Design the support that carries one side of a bench vacuum oven's heated chamber down to two floor rails and leaks as little heat as it can; we need 600 a year. Take as datum the front of two M6 weld studs (collars 7.5 mm across) under the chamber's 30 mm wide flat hoops: the rear stud is 320 mm behind it, and the rails' tops, 28 mm wide, lie 84.8 mm lower, with M6 threads 32 mm further outboard, 25 mm ahead of the datum and 452 mm behind it. The chamber puts 260 N on this side with both trays loaded, about half at each stud, its wall reaches 235 °C, insulation fills the 56 mm under the hoops, and a 0.8 kg batt behind the chamber stands on the support at the bottom of that layer, from 409 mm behind the datum.

Strength is easy here; the heat path and the chamber's growth shape the part. It is one 2 mm sheet of 304, laser cut and folded to a Z, because stainless conducts poorly and stands the hot end.

Only two posts, 30 mm wide and 56 mm high, cross the insulation. With 160 K along it, each leaks 0.016 × 30 × 2 × 160 / 56 = 2.7 W. A full wall 505 mm long would leak about 46 W.

Below the insulation the sheet becomes a beam, with a 28.8 mm web and a 27 mm foot. The rear post stands well out in the span: 130 × 345 × 132 / 477 = 12.4 N·m, or about 30 MPa on a section modulus of some 430 mm³.

Between the studs the chamber grows 0.000017 × 320 × 215 = 1.2 mm. The front stud has a round 8 mm hole and fixes the chamber. The rear one has an 11 x 8 mm slot, which gives its collar 1.75 mm each way.

The model, in build123d:

```python
"""Far support. A beam from rail to rail; only two narrow posts reach the hot chamber. The rear slot lets the chamber grow.

The origin lies on the chamber's middle line, at its front; x runs to the back, y outboard and z up.
The datum, the front stud under its hoop, is at x = 51, y = 133, z = -175.5.
"""

from build123d import *

SHEET = 1.2
CAB_D = 577
CAB_H = 553
FOOT_H = 15
BOTTOM = FOOT_H
MID_Z = FOOT_H + CAB_H / 2
FLOOR = BOTTOM + SHEET
FREE_HOLE = {5: 6, 6: 7.5, 8: 9}
WELD_STUD_HOLE = 8
RAIL_XS = (50, CAB_D - 50)
RAIL_W = 28
RAIL_H = 15
RAIL_TOP = FLOOR + RAIL_H
FLANGE_X = 24
BORE = 305
WALL = 3
HALF = BORE / 2 + WALL
HOOP_XS = (51, 211, 371)
HOOP_H = 20
SUPPORT_T, SUPPORT_Y, SUPPORT_STUD_Y, SUPPORT_BOLT_Y, SUPPORT_POST = 2, 148, 133, 165, 30
SUPPORT_XS, SUPPORT_EDGE, SUPPORT_SLOT = (HOOP_XS[0], HOOP_XS[-1]), 10, 11
WOOL = 76
X, Y, Z = Vector(1, 0, 0), Vector(0, 1, 0), Vector(0, 0, 1)
CUT = Mode.SUBTRACT


def at_x(x):
    """The plane across x; its sketch axes are y and z."""
    return Plane.YZ.offset(x)


def at_y(y):
    """The plane across y; its sketch axes are x and z."""
    return Plane.XZ.offset(-y)


def at_z(z):
    return Plane.XY.offset(z)


def folded(plane, line, t=SHEET, r=None):
    """Section of a sheet with square folds of inside radius r: one face follows the line, the metal lies to its left."""
    r, face = r or t, [Vector(p) for p in line]
    lefts = [Z.cross(b - a).normalized() for a, b in zip(face, face[1:])]
    back = [face[0] + lefts[0] * t, *(p + (a + b) * t for p, a, b in zip(face[1:], lefts, lefts[1:])), face[-1] + lefts[-1] * t]
    with BuildSketch(plane) as section:
        Polygon(*face, *reversed(back), align=None)
        for k, (a, b) in enumerate(zip(lefts, lefts[1:]), 1):
            outside, inside = (face[k], back[k]) if a.cross(b).Z > 0 else (back[k], face[k])
            fillet(section.vertices().sort_by_distance(inside)[0], r)
            fillet(section.vertices().sort_by_distance(outside)[0], r + t)
    return section.sketch


def slots(plane, places, length, width, turn=0):
    with BuildSketch(plane) as sketch:
        with Locations(*places):
            SlotOverall(length, width, rotation=turn)
    return sketch.sketch


def holes(plane, places, d, depth=4):
    """Holes square to a plane in the piece being built, that deep to each side."""
    with Locations(plane), Locations(*places):
        Hole(d / 2, depth)


foot, beam, seat = RAIL_TOP - MID_Z, -HALF - WOOL, -HALF - HOOP_H
x0, x1 = RAIL_XS[0] - FLANGE_X - RAIL_W / 2, RAIL_XS[1] - FLANGE_X + RAIL_W / 2
under = seat - SUPPORT_T
with BuildPart() as part:
    extrude(folded(at_x(x0), [(SUPPORT_STUD_Y - SUPPORT_EDGE, under), (SUPPORT_Y, under), (SUPPORT_Y, foot), (SUPPORT_BOLT_Y + SUPPORT_EDGE, foot)], SUPPORT_T), x1 - x0, X)
    with BuildSketch(at_y(0)):
        Polygon((x0, beam), (x1, beam), (x1, seat), (x0, seat), align=None)
        with Locations(*[(x, seat) for x in SUPPORT_XS]):
            Rectangle(SUPPORT_POST, 2 * WOOL, mode=CUT)
    extrude(amount=HALF, dir=Y, mode=CUT)
    holes(at_z(seat), [(SUPPORT_XS[0], SUPPORT_STUD_Y)], WELD_STUD_HOLE)
    extrude(slots(at_z(seat), [(SUPPORT_XS[1], SUPPORT_STUD_Y)], SUPPORT_SLOT, WELD_STUD_HOLE), SUPPORT_T, -Z, mode=CUT)
    holes(at_z(foot), [(x - FLANGE_X, SUPPORT_BOLT_Y) for x in RAIL_XS], FREE_HOLE[6])

result = part.part
```
